This short shaft turns a roller brush from a toothed belt. Positions are along its axis from the end plate's inner face, outward positive.

- It sits in a 16 mm plastic hub bore at -61 to -11, and a 5 mm cross pin at -33 takes the torque.
- A 6001 bearing (12 x 28 x 8) lies at 0 to 8 in the plate. The shaft must be held to it both ways.
- The plate's hole beyond the bearing is 22 mm wide.
- A pulley with 12 mm bore and a slot for a 4 mm key sits at 11 to 38; the belt's middle is at 28.
- A cover's inside face is at 39.
- Peak torque 9 N m, with 570 N of belt pull; 300 rpm in both directions.
- Spray and dirt. 200 a year.

The belt pulls outside the bearing, so bending settles the shaft. At the bearing's middle, 570 N × 24 mm is 13.7 N m, or 81 MPa on 12 mm. At the keyway's inner end, 8 N m on the 9.5 mm left beside the slot gives 95 MPa. Stainless 303 bears both, and it turns well and stands the spray.

It starts as 16 mm bright bar, which fits the hub as it comes. A step down to 12 mm at 0 gives the shoulder for the bearing's inner ring, and a circlip groove at 8 holds the other side. The clip passes inside the plate's 22 mm hole.

The bearing seat is 12.01 for a light press. Beyond the groove the shaft is 11.98, so the pulley slides on by hand. The keyway is 4 wide, 20 long and 2.5 deep. The shaft ends at 38, flush with the pulley and 1 mm short of the cover. The 5 mm pin hole is drilled through the thick part.

The model, in OpenSCAD:

```openscad
// Drive stub. z runs outward from the middle of the brush; the end plate's inner face lies at z = 616.

$fn = 96;
eps = 0.01;

BEARING_6001 = [12, 28, 8];  // bore, outside, width
CIRCLIP_12 = [11.5, 1];  // DIN 471: groove, thickness
LEAD_IN = 0.5;
TIGHT = 0.02;
SLIP = 0.02;
BEAM_L = 1232;
STUB_D = 16;
STUB_END_D = 12;
STUB_IN = 560;
BRUSH_PIN_Y = 583;
BRUSH_PIN = 5;
END_T = 10;
END_Y = BEAM_L / 2 + END_T;
PULLEY_Y = END_Y + 1;
PULLEY_L = 27;
PULLEY_KEY = [4, 20, END_Y + 14, 2.5];  // width, length, middle, depth

END_SEAT_DEPTH = BEARING_6001[2];
GROOVE_START = BEAM_L / 2 + END_SEAT_DEPTH;
GROOVE_END = GROOVE_START + CIRCLIP_12[1] + 0.1;
STUB_OUT = PULLEY_Y + PULLEY_L;

// A turned shape from its half section of [diameter, z] corners.
module revolved(outline) {
    rotate_extrude()
        polygon([for (p = outline) [p[0] / 2, p[1]]]);
}

// A shaft's keyway, on its +x side.
module key_slot(d, key) {
    width = key[0];
    length = key[1];
    middle = key[2];
    deep = key[3];
    hull()
        for (side = [-1, 1])
            translate([d / 2 - deep, 0, middle + side * (length - width) / 2])
                rotate([0, 90, 0])
                    cylinder(d = width, h = width);
}

module drive_stub_outside() {
    seat_d = STUB_END_D + TIGHT / 2;
    groove_d = CIRCLIP_12[0];
    pulley_d = STUB_END_D - SLIP;
    revolved([
        [0, STUB_IN],
        [STUB_D - 2 * LEAD_IN, STUB_IN],
        [STUB_D, STUB_IN + LEAD_IN],
        [STUB_D, BEAM_L / 2 - LEAD_IN],
        [STUB_D - 2 * LEAD_IN, BEAM_L / 2],
        [seat_d, BEAM_L / 2],
        [seat_d, GROOVE_START],
        [groove_d, GROOVE_START],  // a circlip's groove stays sharp
        [groove_d, GROOVE_END],
        [pulley_d, GROOVE_END],
        [pulley_d, STUB_OUT - LEAD_IN],
        [pulley_d - 2 * LEAD_IN, STUB_OUT],
        [0, STUB_OUT]
    ]);
}

difference() {
    drive_stub_outside();
    translate([0, 0, BRUSH_PIN_Y])
        rotate([0, 90, 0])
            cylinder(d = BRUSH_PIN, h = STUB_D + 2 * eps, center = true);
    key_slot(STUB_END_D, PULLEY_KEY);
}
```
